Five cables run down through a hollow reducer at a robot's wrist. The reducer's input shaft, bore 17 mm, spins round them at up to 6000 rpm and would saw them through. Design the guard between.

Heights count upward from the output's lower face. The output has a recess there, 24 mm across and 3.5 mm deep, with the 17 mm bore above it. The piece driven by the output enters the recess with a spigot 2 mm high and must still seat metal to metal on the output's face. The guard may be held in what remains. A belt pulley on the input shaft ends at height 50; a cover with a 34 mm hole has its top at 63. The cables twist by half a turn each way. They are threaded with their plugs on, and the last one needs 12.4 mm of clear bore. 400 a year.

The guard is a tube between a 12.4 mm need and a 17 mm spinning bore. I take 14 mm inside and 16 outside: a 1 mm wall, with 0.5 mm of running gap all round. It is acetal, turned from rod, because cables slide on it as they twist, and a brief touch on the steel shaft does little harm.

A 23.9 mm flange sits in the recess, where the spigot leaves 1.5 mm. A flange of exactly that thickness might hold the driven piece off its seat. So the flange is 1.35 mm thick, with a bead 0.3 mm wide and 0.3 mm high on its underside: 1.65 mm in all. The spigot crushes 0.15 mm of the bead, which grips the sleeve while metal still meets metal. A 1.2 mm flange with the same bead makes 1.5 mm, just the room there is: nothing is crushed, and the sleeve may sit loose. With 1.35 mm, recess, spigot and flange may together miss by just under 0.15 mm either way.

The sleeve is 52.65 mm long with its bead uncrushed, and ends at height 54.5, above the pulley and below the cover's top. Its upper inside edge is broken 0.3 mm for the cables.

CAD program (CadQuery, mm):

```python
"""Turn sleeve. Its z = 0 is the spigot's top, 2 above the output's lower face; z points up.
The bead is drawn uncrushed, and reaches below z = 0.

TURN_FACE (the output's lower face) and TURN_SLEEVE_TOP are heights from the robot's shoulder."""

import cadquery as cq

TURN_FACE = -156.5
PILOT_DEPTH, SLEEVE_FLANGE = 3.5, (23.9, 1.5)  # the pilot centres the sleeve
SLEEVE_BEAD = (10.6, 10.9, 0.3, 0.15)  # inner and outer radius, height, and how much of it the spigot crushes
TURN_SLEEVE_TOP, WRIST_SLEEVES = -102, {"turn": (16, 14)}

SPIGOT_H = PILOT_DEPTH - SLEEVE_FLANGE[1]
WRIST_SLEEVE_L = {"turn": TURN_SLEEVE_TOP - TURN_FACE - SPIGOT_H}
name = "turn"

(outer, inner), length, (flange, thickness) = WRIST_SLEEVES[name], WRIST_SLEEVE_L[name], SLEEVE_FLANGE
bead_in, bead_out, height, crush = SLEEVE_BEAD
relief = height - crush

sleeve = (
    cq.Workplane("XZ")
    .polyline([(inner / 2, relief), (bead_in, relief), (bead_in, -crush), (bead_out, -crush), (bead_out, relief),
               (flange / 2, relief), (flange / 2, thickness), (outer / 2, thickness), (outer / 2, length), (inner / 2, length)])
    .close()
    .revolve(360, (0, 0), (0, 1))
    # both ends of the bore, then both rims of the flange
    .edges(cq.selectors.RadiusNthSelector(0)).chamfer(0.3)
    .edges(cq.selectors.RadiusNthSelector(-1)).chamfer(0.3)
)

result = sleeve
```
